- Job: hold and seal the electronics of a battery earth terminal, and tie its two conductors together. 200,000 a year.
- Datum: x down, y right, z away from the battery. The post's axis is at y 59.5, z -45.
- Two copper bars, 20 x 4 mm, at y 35-55 and 59-79. Upright legs: z 11.5-15.5, down to x 82. Flat legs: x 19-23, running towards the post.
- The bars reach the mould with parts on them: the post clamp, its tail brazed to the left flat leg; the board's four M5 studs, pressed into the upright legs at x 43 and 69, y 42 and 72, and standing out to z 3.5; and two folded resistor strips, welded on top of the flat legs. The strips fill x 5-19, y 12-79, z -3.7 to 7.3, and stay free of plastic.
- A board, x 27-89 and y 9.8-80, bolts against the bars at z 11.5. Potting goes in from z 0, where a lid is welded on.
- Three blades at x 73, 77 and 81, z 14.3. Their sealed plug fits an oval of 15.8 x 8.8 mm, measured outside, with its mouth at y -11.
- A cap clips on from above.
- A cable lug 20 mm wide sits on a stud at y 84, z -35. Its nut takes 16 N m, and the lug must not turn.
- -40 to +105 °C, IP54, flame-retardant.

Any joint round a bar or blade would need a seal, so I injection-mould the housing round them in PBT-GF30 V0. The result is a tight tub, open only at z 0, with 2 mm walls and 1.5° of draft on the box.

The bed round the upright legs stops 1 mm short of their board side, so the board rests on copper. Ribs enclose the blades as far as the board.

The nut's 16 N m would twist one bar. A collar, 2.5 mm thick over the flat legs, joins the two so that they resist it on edge. Beside the stud a wall 5 mm high stands 0.4 mm from the lug and stops it turning.

The plug gets an oval shroud with 1.1 mm walls at the mouth, a key so that it enters one way up, and a ramped latch nub. Two cheeks carry the cap on three barbs. The shroud and the collar cannot leave with the main pull, so each has a slide.

The part in build123d (millimetres):

```python
"""Housing."""

from math import radians, tan
from build123d import *

WALL, BOX_DRAFT, DRAFT = 2, 1.5, 0.7
LENGTH, WIDTH, FLANGE_T = 93, 90, 1.7
MID = WIDTH / 2
BOX_X0, BOX_X1, BOX_Y, BOX_R, EDGE_R = 23.5, 92.5, 7, 3.2, 2.5
LOW_Z, HIGH_Z, RAMP_X0, RAMP_X1 = 17.5, 19, 56, 59
RIB_XS, RIB_T, RIB_H = (24.3, 40.3, 56.3), 1.9, 14
CHEEK_Z0, CHEEK_Z1, HEEL_X, HEEL_Z = -5.7, 16.3, 14.5, -9.6
SEAM_Z, RECESS = 11.5, 0.2
PANEL_AT, PANEL_SIZE = (75, MID), (18, 64)
DIMPLE_AT, DIMPLE_SIZE = (28.2, 27), (7, 2)
BARB_X = 9.5
HOOD_BARB_X = 18
BARB = 0.7
BARB_W = 6
SOCKET_X, SOCKET_Z, SOCKET_Y = 77, 14.3, -11
SOCKET_W, SOCKET_H, SOCKET_R, SOCKET_WALL, SOCKET_DRAFT = 15.8, 8.8, 4, 1.1, 0.6  # the rim is thick enough to fill
PIN_W, PIN_T, PIN_PITCH, PIN_TIP_Y, PIN_Y, PIN_FOOT_Z = 1.2, 0.6, 4, -1, 12, 8.3
PIN_XS = [SOCKET_X + i * PIN_PITCH for i in (-1, 0, 1)]
LABEL_AT = (36, 50)
LABEL_SIZE = (11, 50)
LABEL_R = 1
CAP_T = 1.5
CAP_RIM = 13
HOOD_Z0 = -8
SCREEN_Z = 16.6
BAR_T = 4
BAR_W = 20
BAR_GAP = 4
BEND_R = 4
BAR_X0, BAR_X1, BATTERY_END_Z, END_SLANT, CABLE_KNEE_Z = 19, 82, -24.5, 20, -12
BAR_TOP = LOW_Z - WALL
BAR_Z = BAR_TOP - BAR_T
BEND_X, BEND_Z = BAR_X0 + BAR_T + BEND_R, BAR_Z - BEND_R
CABLE_Y = MID + BAR_W + BAR_GAP
SADDLE_X0, SADDLE_X1, SADDLE_Y, SADDLE_Z, COLLAR_T, COLLAR_Z = 20.5, 24.5, 31, 10, 2.5, -5.5
STRIP_T = 1.4
STRIP_Z = 1.8
BATTERY_PIP_Y = 41.5
CABLE_PIP_Y = 73.5
PIP_D = 3.2
BOARD_REST = (33, 14)
BOARD_STUD_D = 5
BOARD_STUD_XS = (43, 69)
BOARD_STUD_OFFSET = 3
BATTERY_STUDS = [(x, MID - BOARD_STUD_OFFSET) for x in BOARD_STUD_XS]
CABLE_STUDS = [(x, CABLE_Y + BOARD_STUD_OFFSET) for x in BOARD_STUD_XS]
PEG_Z = -18
PEG_HOLE = 4
STUD_Y = 84
STUD_Z = -35
STUD_HOLE = 9
SINK_D, SINK_ANGLE = 14, 120  # the stud's head lies flush in the bar
STOP_Z, STOP_T, STOP_H = STUD_Z + 10.3, 4, 5  # for a lug up to 20 wide
UPRIGHT = Rot(0, -90, 0)
ON = (Align.CENTER, Align.CENTER, Align.MIN)


def side(y):
    """The x-z plane at y; it faces the socket side."""
    return Plane.XZ.offset(-y)


def span(u0, u1, v0, v1, r=0):
    """A rectangle given by its edges."""
    with BuildSketch(mode=Mode.PRIVATE) as outline:
        with Locations(((u0 + u1) / 2, (v0 + v1) / 2)):
            RectangleRounded(u1 - u0, v1 - v0, r) if r else Rectangle(u1 - u0, v1 - v0)
    return outline.sketch


def figure(*corners):
    """A polygon; a third number rounds its corner."""
    with BuildSketch(mode=Mode.PRIVATE) as outline:
        Polygon(*[c[:2] for c in corners], align=None)
        for u, v, r in (c for c in corners if len(c) == 3):
            fillet(outline.vertices().sort_by_distance((u, v, 0))[0], r)
    return outline.sketch


def pad(plane, outline, height, draft=DRAFT):
    """A tapered extrusion from a plane; a negative height runs out of its back."""
    with BuildPart(mode=Mode.PRIVATE) as body:
        extrude(outline, abs(height), taper=draft)
    return plane * (body.part if height > 0 else body.part.mirror(Plane.XY))


def drafted(outline, z0, parting, z1, draft, r=0):
    """A body that tapers both ways from its parting plane."""
    with BuildPart(mode=Mode.PRIVATE) as body:
        add([pad(Plane.XY.offset(parting), outline, z - parting, draft) for z in (z1, z0)])
        if r:
            levels = body.edges().group_by(Axis.Z)
            fillet(levels[0] + levels[-1], r)
    return body.part


def box_form(inset):
    """The electronics box, or the room that lies inset from its outside."""
    with BuildPart(mode=Mode.PRIVATE) as form:
        extrude(span(BOX_X0 + inset, BOX_X1 - inset, BOX_Y + inset, WIDTH - BOX_Y - inset, BOX_R - inset), HIGH_Z - inset, taper=BOX_DRAFT)
        step = figure((0, LOW_Z - inset), (RAMP_X0, LOW_Z - inset, 4), (RAMP_X1, HIGH_Z - inset), (0, HIGH_Z))
        extrude(side(WIDTH) * step, WIDTH, mode=Mode.SUBTRACT)
        fillet(form.edges().filter_by(Axis.Y).sort_by_distance((RAMP_X1, MID, HIGH_Z - inset))[0], 4)
        roof = form.edges().filter_by_position(Axis.Z, LOW_Z - inset - 0.1, HIGH_Z + 1)
        fillet(roof - roof.filter_by(Axis.Y).filter_by_position(Axis.X, RAMP_X0 - 3, RAMP_X1 + 3), EDGE_R - inset)
    return form.part


def side_rib(height):
    """A triangular rib from the flange's edge up the side wall."""
    with BuildPart(mode=Mode.PRIVATE) as rib:
        root = BOX_Y + 1.5
        extrude(figure((-RIB_T / 2, -0.2), (RIB_T / 2, -0.2), (RIB_T / 2 + 0.1, root), (-RIB_T / 2 - 0.1, root)), height + 2, taper=DRAFT)
        extrude(Plane.YZ * figure((0, 0), (root, 0), (root, height), (BOX_Y + 0.6, height), (0, FLANGE_T)), RIB_T, both=True, mode=Mode.INTERSECT)
    return rib.part


def corner_brace():
    """Three ribs that fan out from the flange's end over the cheek."""
    with BuildPart(mode=Mode.PRIVATE) as brace:
        x = RIB_XS[0]
        with BuildSketch(mode=Mode.PRIVATE) as fan:
            add(figure((x + 1.1, 1), (x - 1.2, 1), (x - 3, HEEL_Z - 1), (x - 1, HEEL_Z - 1)))
            add(figure((x + 0.6, -0.2), (x - 0.6, 1.6), (CAP_RIM + 0.5, -6.6), (CAP_RIM + 1.5, -8.2)))
            add(figure((x - 1.2, 1), (x + 0.8, 1.6), (19.8, 16), (18, 15.4)))
        add(pad(side(BOX_Y + 1), fan.sketch, BOX_Y + 1))
        slopes = figure((0, 0), (BOX_Y - 0.5, HEEL_Z), (BOX_Y + 1, HEEL_Z), (BOX_Y + 1, CHEEK_Z1), (BOX_Y - 1, CHEEK_Z1), (0, FLANGE_T))
        extrude(Plane.YZ * slopes, 30, mode=Mode.INTERSECT)
    return brace.part


def socket_oval(grow):
    w, h = SOCKET_W / 2 + grow, SOCKET_H / 2 + grow
    return span(-w, w, -h, h, SOCKET_R + grow)


def saddle():
    """Ribs and a collar tie the short legs together, so that they take the cable nut's torque on edge"""
    with BuildPart(mode=Mode.PRIVATE) as seat:
        base, far = Plane.YZ.offset(SADDLE_X1), WIDTH - BOX_Y - WALL / 2
        add(pad(Plane.XY.offset(COLLAR_Z - 1), span(SADDLE_X0, SADDLE_X1 + 0.5, SADDLE_Y + 1, far), SADDLE_Z - COLLAR_Z + 1))
        add(pad(base, span(SADDLE_Y, far, HEEL_Z, COLLAR_Z), BAR_X0 - COLLAR_T - SADDLE_X1))
        # A sleeve on the cable bar ends in a wall that keeps the lug from turning with its nut.
        add(pad(base, cable_leg(WALL) & span(0, 2 * WIDTH, STOP_Z, HEEL_Z + 1), BAR_X0 - COLLAR_T - SADDLE_X1))
        add(pad(base, span(STUD_Y - BAR_W / 2, STUD_Y + BAR_W / 2, STOP_Z, STOP_Z + STOP_T), BAR_X0 - STOP_H - SADDLE_X1))
        under = figure((BAR_X0 + BAR_T, STUD_Z), (30, STUD_Z), (30, 0), (SADDLE_X1, 0), (SADDLE_X1 - 0.15, HEEL_Z), (BAR_X0 + BAR_T, HEEL_Z))
        extrude(side(0) * under, -2 * WIDTH, mode=Mode.SUBTRACT)
    return seat.part


def pin_outline():
    h, tip, foot = PIN_W / 2, PIN_TIP_Y - PIN_Y, PIN_FOOT_Z - SOCKET_Z
    return figure((tip, -0.3), (tip + 1, -h), (-h, -h, 0.3), (-h, foot + 0.6), (-0.3, foot), (0.3, foot), (h, foot + 0.6), (h, h, 1), (tip + 1, h), (tip, 0.3))


def make_signal_pin():
    with BuildPart() as pin:
        extrude(Plane.YZ * pin_outline(), PIN_T / 2, both=True)
        # The tip is bevelled on both contact faces
        tip = PIN_TIP_Y - PIN_Y
        for face in (PIN_T / 2, -PIN_T / 2):
            extrude(figure((face / 2, tip), (face, tip), (face, tip + PIN_T)), PIN_W, both=True, mode=Mode.SUBTRACT)
    return pin.part


def bent_bar(y, leg, studs, pip_y):
    """A bar with that short leg, holes for the board's studs, and a half-sheared pip that locates a resistor strip."""
    with BuildPart(mode=Mode.PRIVATE) as bar:
        section = (Plane.YZ.offset(BEND_X) * span(y - BAR_W / 2, y + BAR_W / 2, BAR_Z, BAR_TOP)).face()
        extrude(section, BAR_X1 - BEND_X)
        with Locations(studs):
            Hole(BOARD_STUD_D / 2)
        revolve(section, Axis((BEND_X, 0, BEND_Z), (0, -1, 0)), 90)
        extrude(Plane.YZ.offset(BAR_X0) * leg, BAR_T)
        for x, mode in ((BAR_X0, Mode.ADD), (BAR_X0 + BAR_T, Mode.SUBTRACT)):
            with Locations(Pos(x, pip_y, STRIP_Z) * UPRIGHT):
                Cylinder(PIP_D / 2, STRIP_T, align=ON, mode=mode)
    return bar.part


def battery_leg():
    """The battery bar's short leg (y, z), with a slanted end under the clamp's tail."""
    y0, y1, rise = MID - BAR_W / 2, MID + BAR_W / 2, BAR_W / 2 * tan(radians(END_SLANT))
    return figure((y0, BATTERY_END_Z + rise), (y1, BATTERY_END_Z - rise), (y1, BEND_Z), (y0, BEND_Z))


def make_battery_bar():
    with BuildPart() as bar:
        add(bent_bar(MID, battery_leg(), BATTERY_STUDS, BATTERY_PIP_Y))
        with Locations(Pos(BAR_X0, MID, PEG_Z) * UPRIGHT):
            Hole(PEG_HOLE / 2)
    return bar.part


def cable_leg(grow=0):
    """The cable bar's short leg (y, z), which slants out to the stud."""
    with BuildSketch(mode=Mode.PRIVATE) as leg:
        half = BAR_W / 2 + grow
        add(span(CABLE_Y - half, CABLE_Y + half, CABLE_KNEE_Z, BEND_Z))
        SlotCenterPoint(((CABLE_Y + STUD_Y) / 2, (CABLE_KNEE_Z + STUD_Z) / 2), (STUD_Y, STUD_Z), 2 * half)
    return leg.sketch


def make_cable_bar():
    with BuildPart() as bar:
        add(bent_bar(CABLE_Y, cable_leg(), CABLE_STUDS, CABLE_PIP_Y))
        with Locations(Pos(BAR_X0 + BAR_T, STUD_Y, STUD_Z) * Rot(0, 90, 0)):
            CounterSinkHole(STUD_HOLE / 2, SINK_D / 2, counter_sink_angle=SINK_ANGLE)
    return bar.part


pin, bars = make_signal_pin(), [make_battery_bar(), make_cable_bar()]
with BuildPart() as housing:
    # Flange and box
    extrude(Plane.YZ.offset(BOX_X0) * figure((0, 0), (WIDTH, 0), (WIDTH, FLANGE_T), (MID, FLANGE_T + 0.8), (0, FLANGE_T)), LENGTH - BOX_X0)
    fillet(housing.edges().filter_by(Axis.Z).group_by(Axis.X)[-1], 3)
    add(box_form(0))
    # The lower side wall stands proud of a seam.
    extrude(side(BOX_Y + 1) * span(RIB_XS[0], SOCKET_X, 1, SEAM_Z), 1)
    # Ribs, and the cheeks that carry the cap
    ribs = [side_rib(CHEEK_Z1 if x == RIB_XS[0] else RIB_H).moved(Pos(x, 0)) for x in RIB_XS]
    with BuildPart(mode=Mode.PRIVATE) as cheek:
        add(drafted(span(CAP_T, BOX_X0 + WALL, BOX_Y, BOX_Y + WALL), HEEL_Z, 0, CHEEK_Z1, DRAFT))
        profile = figure((0, CHEEK_Z0 + 3), (3, CHEEK_Z0), (HEEL_X - 0.2, CHEEK_Z0), (HEEL_X, HEEL_Z - 1), (BOX_X0, HEEL_Z - 1), (BOX_X0 + WALL, 0), (30, CHEEK_Z1 + 1), (4, CHEEK_Z1 + 1), (0, CHEEK_Z1 - 3))
        extrude(side(WIDTH) * profile, WIDTH, mode=Mode.INTERSECT)
    add([*ribs, cheek.part])
    mirror(ribs, side(MID))
    # The far cheek's lower half tapers towards the cap as well
    far = WIDTH - BOX_Y
    taper = pad(Plane.YZ.offset(BOX_X0 + WALL), span(far - WALL, far, HEEL_Z - 1, 1) + span(MID, WIDTH, 0, HIGH_Z), -BOX_X0 - WALL)
    add(cheek.part.mirror(side(MID)) & taper)
    add(corner_brace())
    # Barbs for the cap: one on the far cheek's face, one on each edge of the near cheek
    extrude(figure((BARB_X - 4, far - 0.4), (BARB_X, far - 0.4), (BARB_X, far + 0.3 + BARB), (BARB_X - 0.6, far + 0.3 + BARB)), BARB_W, taper=DRAFT)
    low, high = HOOD_Z0 + CAP_T - BARB, SCREEN_Z + 0.2 + BARB
    for ramp in (figure((BARB_X - 3.6, CHEEK_Z0 + 0.2), (BARB_X - 3.1, low + BARB + 0.1), (BARB_X - 0.4, low), (BARB_X, low), (BARB_X, CHEEK_Z0 + 0.2)),
                 figure((HOOD_BARB_X - 5, CHEEK_Z1 - 0.2), (HOOD_BARB_X, CHEEK_Z1 - 0.2), (HOOD_BARB_X, high), (HOOD_BARB_X - 0.5, high))):
        extrude(side(BOX_Y + WALL - 0.2) * ramp, WALL - 0.4)
    # Socket shroud, the rib under it and the latch nub
    mouth = Plane((SOCKET_X, SOCKET_Y, SOCKET_Z), x_dir=(1, 0, 0), z_dir=(0, -1, 0))
    reach = BOX_Y + 3 - SOCKET_Y
    add(pad(mouth.offset(-reach), socket_oval(0.2), reach, SOCKET_DRAFT))
    add(pad(side(BOX_Y + 1), span(SOCKET_X - 1.4, SOCKET_X + 1.4, 1, SOCKET_Z), BOX_Y + 1))
    nub = figure((2, -0.3), (5.5, -0.3), (5.5, 1.2), (4.5, 1.2))
    extrude(Plane.YZ.offset(SOCKET_X) * nub.moved(Pos(SOCKET_Y, SOCKET_Z + SOCKET_H / 2)), 1, both=True)
    add(pad(mouth, socket_oval(-SOCKET_WALL), SOCKET_Y - BOX_Y, SOCKET_DRAFT), mode=Mode.SUBTRACT)
    # A key lets the plug in one way up only
    add(pad(mouth.offset(SOCKET_Y - BOX_Y), span(-2.5, -1.4, SOCKET_H / 2 - SOCKET_WALL - 1, SOCKET_H / 2 - 0.5), 11))
    # Room, the bed and saddle of the bars, ribs round the pins and a rest for the board
    add(box_form(WALL), mode=Mode.SUBTRACT)
    bed = span(BOX_X0, BAR_X1 + WALL, MID - BAR_W / 2 - WALL, WIDTH - BOX_Y)
    add(pad(Plane.XY.offset(HIGH_Z), bed, BAR_Z + 1 - HIGH_Z) & box_form(WALL / 2))
    add(saddle())
    for x in PIN_XS:
        add(pad(Plane.XY.offset(HIGH_Z - 1.5), span(x - 1.25, x + 1.25, BOX_Y + 1.5, PIN_Y + 1.8), BAR_Z - HIGH_Z + 1.5))
    with Locations((*BOARD_REST, BAR_Z)):
        Cone(1, 1.1, BAR_T + 0.5, align=ON)
    # Pins and bars are moulded in, and leave a tight tub for the potting
    with Locations([(x, PIN_Y, SOCKET_Z) for x in PIN_XS]):
        add(pin, mode=Mode.SUBTRACT)
    add(bars, mode=Mode.SUBTRACT)
    with Locations([(x, y, BAR_Z) for x, y in BATTERY_STUDS + CABLE_STUDS]):
        Cylinder(BOARD_STUD_D / 2, BAR_T, align=ON, mode=Mode.SUBTRACT)
    # Recesses for the label and the type panel
    for place, (w, h), z in ((LABEL_AT, LABEL_SIZE, LOW_Z), (PANEL_AT, PANEL_SIZE, HIGH_Z)):
        with BuildSketch(Pos(*place, z)):
            RectangleRounded(w + 1, h + 1, LABEL_R + 0.5)
        extrude(amount=-RECESS, mode=Mode.SUBTRACT)
    with BuildSketch(Pos(*DIMPLE_AT, LOW_Z)):
        SlotOverall(*DIMPLE_SIZE, rotation=90)
    extrude(amount=-RECESS, mode=Mode.SUBTRACT)

result = housing.part
```
